- Closes the body side of the pod round a left shoulder lock, and turns with it.
- Datum: the lift shaft's axis, x forward, y up; depths run inboard from the pod's seam.
- Lock plate: face 10.5 deep, M3 threads at (10, ±31) and (80, ±24). It spans x −53 to 105 and y ±46. Its 24 mm hub reaches 15 deep.
- A fixed 16 mm collar leaves along the axis; a fixed lug starts 21 deep, and the edge of the cover round it 20 deep.
- A bar, 30 high and 8 thick, leaves forward, centred on seam and axis.
- A rubber button's neck, 37 × 16, straddles the seam at (20, 53.5), tilted 12°.
- The outer cover meets it at the seam; its rear screw, 2.9 for plastics, comes in at (−68, −16).
- Sun, rain and spray. Water must drain with the arm level, raised or 70° down.
- 600 a year.

The edge of the lug's cover and the plate's hub leave 5 mm for a floor with air on both sides. At 18 mm deep with a 2 mm wall, the tray stands 1 mm off the hub, 2 mm off that edge and 3 mm off the lug.

ASA keeps its colour in the sun. The tray is moulded with 2° of draft in a two-plate tool that parts at the seam. Bar notch, button opening and drains are all cut into the rim, so none needs a slide. The button opening follows the neck's round ends only as far as the seam; above it the lip's ends run straight up, 37 mm apart. Round all the way, they would close in again above the seam, and the lip would overhang the core by 0.25 mm at each end. The straight ends stand at most 0.25 mm off the neck, behind the cover's edge.

The outline is a smooth egg about 210 × 115 mm round the plate. Four wells reach down to the plate, so short M3 screws clamp a 2 mm floor straight onto it. A boss at the tail takes the cover's screw.

The floor opens to 17 mm round the collar, about half a millimetre clear. A lip 2 mm high stands inside the cover's edge and sheds spray. Three notches, 5 wide and 2.5 deep, sit at or near the lowest point of each arm position.

The model, in FreeCAD:

```python
"""Left pod tray."""

import math
import FreeCAD as App
import Part
from FreeCAD import Vector

WALL = 2
DRAFT = 2
PIN_DRAFT = 1  # of wells, bosses and ribs
WELL_WALL = 2  # wall and floor of a screw well
M3_WELL = 7
M3_CLEAR = 3.4
PILOT, BOSS_D = 2.3, 6  # for the 2.9 screws for plastics
POD_OUTLINE = [(124, -2), (114, 30), (92, 49), (58, 57), (16, 53), (-25, 40), (-62, 22), (-83, -2), (-84, -28), (-66, -49), (-25, -57), (30, -57), (85, -53), (113, -35)]
POD_DEPTH, POD_EDGE = 18, 11  # inner cover
LIP, LIP_HEIGHT, LIP_PLAY = 0.9, 2, 0.15  # overlap of the two covers
TAIL_SCREW = (-68, -16)
COVER_SCREWS = [(10, 31), (10, -31), (80, 24), (80, -24)]
DRAINS, DRAIN_W, DRAIN_H = [(60, -55, 0), (-76, -39, -50), (117, -24, 70)], 5, 2.5  # x, y and turn: notches at the lowest places of a level, a raised and a parked pod
BUTTON_AT, BUTTON_TILT = (20, 53.5), 12
BUTTON_L = 42
BUTTON_W = 21
BUTTON_LIP = 2.5
PLATE_T = 3
PLATE_GAP = 15
PLATE_FACE = PLATE_GAP / 2 + PLATE_T  # outer faces of the pair, from the seam
JOURNAL = 16
BAR_W = 30
BAR_T = 8


def tan(degrees):
    return math.tan(math.radians(degrees))


def polar(radius, degrees):
    return Vector(radius * math.cos(math.radians(degrees)), radius * math.sin(math.radians(degrees)), 0)


def placed(shape, x, y, turn):
    """The shape turned about Z and moved to x, y."""
    return shape.transformed(App.Placement(Vector(x, y, 0), App.Rotation(Vector(0, 0, 1), turn)).toMatrix())


def cone(x, y, z0, z1, d, draft=PIN_DRAFT):
    """A drafted pin of diameter d at z0 that widens toward z1."""
    return Part.makeCone(d / 2, d / 2 + abs(z1 - z0) * tan(draft), abs(z1 - z0), Vector(x, y, z0), Vector(0, 0, z1 - z0))


def rod(x, y, z0, z1, d):
    return Part.makeCylinder(d / 2, abs(z1 - z0), Vector(x, y, min(z0, z1)))


def notch(x0, x1, y0, y1, z0, z1):
    """A drafted block, of these sizes at z1, that widens toward the parting at z0."""
    wires = []
    for z, grow in ((z1, 0), (z0, (z0 - z1) * tan(DRAFT))):
        corners = [(x0 - grow, y0 - grow), (x1 + grow, y0 - grow), (x1 + grow, y1 + grow), (x0 - grow, y1 + grow)]
        wires.append(Part.makePolygon([Vector(x, y, z) for x, y in corners + corners[:1]]))
    return Part.makeLoft(wires, True, True)


def moulded(skin, inside, outside):
    """A moulding: its skin, less what the core forms from inside and what the cavity forms from outside."""
    return skin.cut(inside).cut(outside)


def pod_section(z, inset=0):
    """The pod's outline at height z, set in by inset."""
    curve = Part.BSplineCurve()
    curve.interpolate(Points=[Vector(x, y, 0) for x, y in POD_OUTLINE], PeriodicFlag=True)
    guide, count = curve.toShape(), 28
    points = []
    for k in range(count):
        u = guide.getParameterByLength(guide.Length * k / count)
        p, t = guide.valueAt(u), guide.tangentAt(u)
        points.append(Vector(p.x - t.y * inset, p.y + t.x * inset, z))
    section = Part.BSplineCurve()
    section.interpolate(Points=points, PeriodicFlag=True, Parameters=[float(k) for k in range(count + 1)])
    return Part.Face(Part.Wire([section.toShape()]))


def pod_tray(wall):
    """The inner cover's skin or room: a drafted wall, a round edge and a flat floor."""
    straight = POD_DEPTH - POD_EDGE
    rows = [(z, 0) for z in ([LIP_HEIGHT + 1] if wall else []) + [0, -straight / 2]]
    for angle in (0, 17, 34, 51, 68, 85):
        v = polar(POD_EDGE - wall, angle)
        rows.append((-straight - v.y, POD_EDGE - wall - v.x))
    return Part.makeLoft([pod_section(z, wall + inset - z * tan(DRAFT)).OuterWire for z, inset in rows], True, False, False, 8)


def button_opening():
    """Round below the seam, like the button's neck, and straight above it, so that the lip draws off the core."""
    length = BUTTON_L - 2 * BUTTON_LIP
    height = BUTTON_W - 2 * BUTTON_LIP + 2 * LIP_HEIGHT
    block = Part.makeBox(length, 14, height, Vector(-length / 2, -7, LIP_HEIGHT - height / 2))
    corners = [e for e in block.Edges if e.BoundBox.YLength > 13]
    return placed(block.makeFillet(BUTTON_W / 2 - BUTTON_LIP, corners), *BUTTON_AT, BUTTON_TILT)


def bar_notch(z0, z1):
    return notch(POD_OUTLINE[0][0] - 5.5, POD_OUTLINE[0][0] + 5, -BAR_W / 2 - 0.5, BAR_W / 2 + 0.5, z0, z1)


def pod_tray_forms():
    skin = pod_tray(0)
    skin = skin.fuse(pod_section(-1, LIP + LIP_PLAY).extrude(Vector(0, 0, 1 + LIP_HEIGHT)))  # lip

    inside = pod_tray(WALL)
    inside = inside.fuse(button_opening())
    inside = inside.fuse(bar_notch(LIP_HEIGHT + 1, -BAR_T / 2 - 0.5))
    for x, y, turn in DRAINS:
        inside = inside.fuse(placed(notch(-DRAIN_W / 2, DRAIN_W / 2, -6, 6, LIP_HEIGHT + 1, -DRAIN_H), x, y, turn))
    for x, y in COVER_SCREWS:
        inside = inside.cut(cone(x, y, -PLATE_FACE, -POD_DEPTH, M3_WELL + 2 * WELL_WALL))
    inside = inside.cut(cone(*TAIL_SCREW, 0, -POD_DEPTH, BOSS_D))
    inside = inside.fuse(cone(*TAIL_SCREW, WALL - POD_DEPTH, 1, PILOT - 0.2, 0.5))

    outside = cone(0, 0, WALL + 0.5 - POD_DEPTH, -POD_DEPTH - 1, JOURNAL + 1)  # round the shaft's collar
    for x, y in COVER_SCREWS:
        outside = outside.fuse(cone(x, y, -PLATE_FACE - WELL_WALL, -POD_DEPTH - 1, M3_WELL))
        outside = outside.fuse(rod(x, y, -PLATE_FACE - WELL_WALL, -PLATE_FACE, M3_CLEAR))
    return skin, inside, outside


def make_right_pod_tray():
    return moulded(*pod_tray_forms())


piece = make_right_pod_tray()

result = piece.mirror(Vector(0, 0, 0), Vector(0, 0, 1))
Part.show(result)
```
